Between a switch chip and its heat sink we need something that passes 5 W with no more than 8 K of drop. The chip's top is 17 mm square and lies 1.6 mm over the board.

The sink is far larger than the chip, 80 x 70 mm, and small parts stand on the board under its overhang, so its underside must stay at least 2.3 mm up. Two sprung pins, diagonally opposite each other across the chip, press it down, and it may sit 0.2 mm out of parallel across the chip. The joint must hold for ten years between -40 and 110 °C without running out, and be fitted by hand on the bench. One per switch, 20,000 a year.

Paste would conduct better, but it can't hold the sink off the small parts, and it may creep out over ten years. I use a soft sheet of ceramic-filled silicone, 5 W/mK, cut on a steel-rule die. Its own tack holds it to the sink during assembly.

The pad covers the chip's whole top, 17 x 17 mm, with 1 mm corner radii. Thickness is bounded from both sides. Under 0.7 mm even a level sink would come too low, and at 2.4 mm the drop would pass 8 K. At 1.5 mm a level sink stands 3.1 mm over the board, the sheet can take up the tilt, and the drop is 5 x 0.0015 / (5 x 0.000289) = 5.2 K.

But the tilt grows along the overhang. The sink reaches 31.5 mm past the chip on each side, so 0.2 mm across 17 mm lowers one edge by 0.2 x 48.5 / 17 = 0.57 mm, to 2.53 mm over the board. On a 1 mm sheet it would come down to 2.03 mm and miss the 2.3 mm by 0.27 mm. The thicker sheet has to conduct better too: at 3 W/mK, 1.5 mm would drop 5 x 0.0015 / (3 x 0.000289) = 8.7 K. The pins' springs take up the extra 0.5 mm of height.

The model, in CadQuery:

```python
"""Thermal pad."""

import cadquery as cq

CHIP = 17
PAD_T = 1.5  # keeps a tilted sink's edge clear of the small parts

result = (
    cq.Workplane("XY")
    .rect(CHIP, CHIP)
    .extrude(PAD_T)
    .edges("|Z")
    .fillet(1)
)
```
